160,000 a year: the cap that holds a flat fan tip under a drone's nozzle, and that a grower changes by hand in the field.

Take the underside of the tip's flange as datum. The flange is 15 mm across and 2 mm thick. Below it the tip's nose is 12 mm across with two flats 8 mm apart, parallel to the fan. Above it lies a rubber gasket 18 x 12 x 2.5 mm, to be squeezed to 2 mm, which takes up to 130 N. The nozzle's barrel is 18 mm across. It has two opposite lugs, 5 mm wide and 3 mm high, 22 mm over both, with their centres 6 mm above the datum. Their sides are fully rounded, which leaves a flat 2 mm wide on top. A quarter turn must lock the cap, and vibration must not open it. Pressure reaches 4 bar. The fan must stand 8 degrees off the line of the locked lugs, so that neighbouring fans pass each other. The liquid is herbicide or fungicide.

The cap carries the gasket's 130 N plus 0.4 MPa on the 12 mm bore, 45 N, so each of two ledges holds about 88 N. A ledge overlaps its lug by 1.85 mm, and is sure to bear only on the 2 mm flat of the lug's top, which gives 24 MPa. The ledge is 2.1 mm thick there and the load lies 1.63 mm from the wall, so it bends at about 39 MPa even if only 5 mm of its width carry. PP-GF30 suits that load and the chemicals.

Each ledge has a ramp, a seat and a stop. The ramp squeezes the gasket as the cap turns, and the lug then drops 0.3 mm behind the crest. The gasket's push keeps it there against vibration.

Undercut ledges would normally need slides or a turning core. Here two blades of the cavity reach up through the floor and form their undersides, so the tool opens straight.

The floor is 2.4 mm thick. A slot for the 8 mm flats is turned 8 degrees in it, so the tip can only go in at the right angle. Four wings, 30 mm across, give fingers a grip.

The part in FreeCAD (millimetres):

```python
"""Nozzle cap. A quarter-turn bayonet cap. z = 0 is the floor that carries the tip's 15 mm flange; the slot in it keys the tip's flats."""

import math
import FreeCAD as App
import Part
from FreeCAD import Vector

DRAFT = 1.5
NOZZLE_D = 18
NOZZLE_CAP = (15, 9.6)
LUG_D, LUG_WIDTH, LUG_Z, LUG_SPAN, TIP_FLATS, FAN_SKEW = 3, 5, 6, 22, 8, 8  # the bayonet's lugs, from the cap's floor; the fans are skewed so that neighbours pass each other
TIP_FLANGE = 2

ORIGIN, X, Y, Z = Vector(0, 0, 0), Vector(1, 0, 0), Vector(0, 1, 0), Vector(0, 0, 1)


def tan(degrees):
    return math.tan(math.radians(degrees))


def outline(x0, x1, y0, y1, r, z=0.0, inset=0.0):
    """A rectangle with round corners, with each side moved in by the inset."""
    x0, x1, y0, y1, r = x0 + inset, x1 - inset, y0 + inset, y1 - inset, r - inset
    centres = [(x1 - r, y0 + r, 270), (x1 - r, y1 - r, 0), (x0 + r, y1 - r, 90), (x0 + r, y0 + r, 180)]
    arcs = [Part.makeCircle(r, Vector(x, y, z), Z, start, start + 90) for x, y, start in centres]
    edges = []
    for k, arc in enumerate(arcs):
        edges += [Part.makeLine(arcs[k - 1].Vertexes[-1].Point, arc.Vertexes[0].Point), arc]
    return Part.Wire(edges)


def slab(corners, z0, z1, inset=0.0, draft=DRAFT):
    """An outline raised from z0 to z1, leaning in by the draft."""
    lean = abs(z1 - z0) * tan(draft)
    levels = sorted([(z0, inset), (z1, inset + lean)])
    return Part.makeLoft([outline(*corners, z, i) for z, i in levels], True, True)


def turned(profile, out=X):
    """A profile of (diameter, place along the axis), revolved about z from the direction out."""
    points = [out * (d / 2) + Z * s for d, s in profile]
    return Part.Face(Part.makePolygon(points + points[:1])).revolve(ORIGIN, Z, 360)


def bayonet_lugs(span):
    """Both lugs as one oblong bar along x; z is the nozzle's axis."""
    r, y = LUG_D / 2, (LUG_WIDTH - LUG_D) / 2
    a, b, c, d = Vector(-span, -y, -r), Vector(-span, y, -r), Vector(-span, y, r), Vector(-span, -y, r)
    slot = Part.Wire([
        Part.makeLine(a, b),
        Part.Arc(b, Vector(-span, y + r, 0), c).toShape(),
        Part.makeLine(c, d),
        Part.Arc(d, Vector(-span, -y - r, 0), a).toShape(),
    ])
    bar = Part.Face(slot).extrude(X * (2 * span))
    return bar.common(Part.makeCylinder(span / 2, 2 * LUG_D, Vector(0, 0, -LUG_D)))


def bayonet_cores():
    """They reach up through the cap's floor and form the undersides of its ledges."""
    low, high = -3, NOZZLE_CAP[1] - 1
    band = turned([(NOZZLE_D - 0.1, low), (LUG_SPAN + 1.8, low), (LUG_SPAN + 1.4, high), (NOZZLE_D + 0.5, high)], Y)
    return band.common(slab((-20, 20, -6.2, 6.2, 1), low, high, draft=0.7)).Solids


(wing, high), bore, skirt, crest = NOZZLE_CAP, NOZZLE_D + 0.6, LUG_SPAN + 5.4, LUG_Z + LUG_D / 2 - 0.3

# a ramp, a seat 0.3 behind its crest, and a stop
steps = [(-6.1, LUG_Z), (0, LUG_Z), (0, crest), (LUG_WIDTH / 2 + 0.3, crest), (6.1, crest + 1.1), (6, high), (-6, high), (-6.1, LUG_Z)]
ledge = Part.Face(Part.makePolygon([Vector(0, y, z) for y, z in steps])).extrude(X * wing)
ledge = ledge.common(turned([(bore - 0.3, 0), (skirt - 2, 0), (skirt - 2, high), (bore - 0.15, high), (bore - 0.3, LUG_Z)], Y))
ledge = ledge.cut(bayonet_lugs(2 * wing).translated(Z * LUG_Z))

cap = turned([(0, -2.4), (0, 0), (15.2, 0), (15.3, TIP_FLANGE), (bore, TIP_FLANGE), (bore + 0.1, 4), (LUG_SPAN + 0.9, 4), (LUG_SPAN + 1.2, high), (skirt, high), (skirt - 0.4, 2.5), (bore + 3.6, -1), (bore + 1, -2.4)])
grip = slab((LUG_SPAN / 2 + 1.2, wing, -1.6, 1.6, 0.8), high, 2.5)
cap = cap.fuse([grip.rotated(ORIGIN, Z, 90 * k) for k in range(4)])
key = slab((-6.2, 6.2, -TIP_FLATS / 2, TIP_FLATS / 2, 1.5), -2.4, 0, -0.1, -1)
cap = cap.cut(bayonet_cores() + [key.rotated(ORIGIN, Z, FAN_SKEW)])
cap = cap.fuse([ledge.rotated(ORIGIN, Z, turn) for turn in (0, 180)])

result = cap.removeSplitter()
Part.show(result)
```
